A quadcopter arm is a channel open below, with motor wires in it. It needs a leg under the motor and a cover over the wires. Measure from the arm's hinge axis along x, and from the ground along z, in mm.

The motor's cup is centred on x 51. Its rim, 22 across, ends at z 36; the floor inside has its underside at z 38.4 and is 1.1 thick. Two M1.6 threads of the motor can be used from below, at x 48.5, y ±4.3. The channel's underside is at z 34.3. Its inside is 12.6 wide up to x 28 and 11.9 at x 45, and it has a boss for a 1.7 screw at x 20, ending at z 36.7. Round the hinge axis a fixed tube, 10.5 across, stands up into the channel. The wires wind round it, within about 7 of the axis, and leave the channel downward there, so the cover must stop short of them.

A soft foot, 6 x 8 at its shoulder, pushes in from below at x 55.4, z 5.6, with a plug 4 long. Landing presses it up with 12 N, possibly sideways too. Yearly need: 240,000.

Leg and wire cover both close the arm from below, so one ABS moulding does both jobs and saves a part and its screws.

Under the cup is a dish that meets the cup's rim, so a landing straight down goes into the cup by contact and not through the screws. A sideways one does pull on them: 12 N at the ground tips the dish on the rim with 12 x 36 = 432 N mm. At worst the rim bears about 6 from the two motor screws, which gives 36 N each, or 28 MPa in an M1.6 thread: little for steel. Two hollow towers rise from the dish to the cup's floor. The motor's own screws pass up through them and clamp leg, cup and motor together. A third tower takes the screw at x 20.

The leg is hollow, with walls of about 1, and tapers from 12 x 9 to 8 x 6. The taper lets the core draw, and the open end takes the foot's plug. If the 12 N came sideways at the ground, the top would see 12 x 30.6 = 367 N mm, about 5 MPa.

The cover is a flat plate 1.0 thick with 0.12 of play on each side in the channel. The dish's rim is cut down where the plate joins it.

The model, in CadQuery:

```python
"""Leg. The leg, the dish under the motor cup and the arm's wire cover in one; two of the motor's screws clamp it to the cup."""

import math
import cadquery as cq

WALL = 1.1
THIN = 1.0
DRAFT = 1.0
BOSS_DRAFT = 0.6
SCREW, MOTOR_SCREW = 1.7, 1.6
HEAD = {SCREW: 3.2, MOTOR_SCREW: 3.2}
ARM_L = 51
ARM_R = 8
ARM_TAPER = 1.2
ARM_Z = (34.3, 41)
CUP_D, CUP_Z, DISH_Z, MOTOR_Z = 22, (36, 46.2), 30.6, 39.5
LEG_X, LEG_TOP, LEG_END, FOOT_H = ARM_L + 4.4, (9, 12), (6, 8), 5.6
COVER_SCREW_X = 20
COVER_TOWER_Z = 36.7
ROOT_X = (-1.5, 3, 28)  # the arm's walls swell from the eye, and thin out again toward the cup
MOTOR_PCD = 10
MOTOR_HOLES = (0, 120, 240)  # degrees from the arm's end


def tan(degrees):
    return math.tan(math.radians(degrees))


def polar(r, degrees):
    return r * math.cos(math.radians(degrees)), r * math.sin(math.radians(degrees))


def drafted(w, l, x, z0, z1, lean=DRAFT):
    """A rectangular block, w by l at z0, that narrows toward z1."""
    by = 2 * abs(z1 - z0) * tan(lean)
    return (
        cq.Workplane("XY", origin=(x, 0, z0))
        .rect(w, l)
        .workplane(offset=z1 - z0)
        .rect(w - by, l - by)
        .loft(ruled=True)
    )


def peg(d, z0, z1, x=0, y=0, lean=BOSS_DRAFT):
    """A round boss or core of diameter d at z1 that widens toward z0."""
    h = abs(z1 - z0)
    cone = cq.Solid.makeCone(d / 2 + h * tan(lean), d / 2, h, cq.Vector(x, y, z0), cq.Vector(0, 0, z1 - z0))
    return cq.Workplane(obj=cone)


def sunk(screw, z0, seat, z1, x=0, y=0):
    """A counterbore from z0 to the head's seat, and the clearance hole on to z1."""
    clearance = cq.Workplane("XY", origin=(x, y, z0)).circle((screw + 0.2) / 2).extrude(z1 - z0)
    return peg(HEAD[screw] + 0.3, z0, seat, x, y).union(clearance)


def tower(screw, z0, z1, x=0, y=0):
    """The hollow post that takes a counterbore."""
    return peg(HEAD[screw] + 0.3 + 2 * THIN, z0, z1, x, y)


def channel(x):
    """Half the arm's inside width."""
    return ARM_R - WALL - x * tan(ARM_TAPER)


def shank(inset=0, past=0):
    """The tapered leg."""
    slopes = [(top - end) / 2 / (DISH_Z - FOOT_H) for top, end in zip(LEG_TOP, LEG_END)]
    sections = []
    for z in (DISH_Z + WALL / 2 + 2 * past, FOOT_H - past):
        by = [inset * math.hypot(1, slope) + (DISH_Z - z) * slope for slope in slopes]
        section = (
            cq.Sketch()
            .rect(LEG_TOP[0] - 2 * by[0], LEG_TOP[1] - 2 * by[1])
            .vertices()
            .fillet(3.8 - min(by))
        )
        sections.append(section.moved(cq.Location((LEG_X, 0, z))))
    return cq.Workplane("XY").placeSketch(*sections).loft(ruled=True)


def dish(inset=0):
    cone = peg(CUP_D - 0.9 - 2 * inset, CUP_Z[0] + inset, DISH_Z + inset, ARM_L, 0, 5.7)
    return cone.faces("<Z").edges().fillet(1.4 - inset)


def leg_notch():
    """The dish's rim is cut down to the wire cover where that joins it."""
    return drafted(5.2, 2 * (ARM_R - WALL) - 1.7, ARM_L - CUP_D / 2 + 1, ARM_Z[0] + THIN, CUP_Z[0] + 1, -DRAFT)


edge = [(x, channel(max(x, ROOT_X[2])) - 0.12) for x in (ARM_R - 0.4, ROOT_X[2], ARM_L - 6)]
leg = (
    cq.Workplane("XY", origin=(0, 0, ARM_Z[0]))
    .polyline([(x, -y) for x, y in edge] + edge[::-1])
    .close()
    .extrude(THIN)
    .union(dish())
    .union(shank())
    .union(tower(SCREW, ARM_Z[0] + 0.3, COVER_TOWER_Z, COVER_SCREW_X))
    .cut(dish(THIN))
    .cut(shank(THIN, 1))
    .cut(sunk(SCREW, ARM_Z[0] - 1, COVER_TOWER_Z - THIN, COVER_TOWER_Z + 1, COVER_SCREW_X))
    .cut(leg_notch())
)

# a tower for each of these screws, tied to the dish's wall
floor, tie = MOTOR_Z - WALL, drafted(4, 0.8, CUP_D / 2 - 2, CUP_Z[0] - 0.4, DISH_Z, -0.5)
for angle in MOTOR_HOLES[1:]:
    u, v = polar(MOTOR_PCD / 2, angle)
    rib = tie.rotate((0, 0, 0), (0, 0, 1), angle).translate((ARM_L, 0, 0)).intersect(dish(THIN / 2))
    leg = (
        leg.union(tower(MOTOR_SCREW, DISH_Z + THIN / 2, floor, ARM_L + u, v))
        .union(rib)
        .cut(sunk(MOTOR_SCREW, DISH_Z - 1, floor - THIN, floor + 1, ARM_L + u, v))
    )

result = leg
```
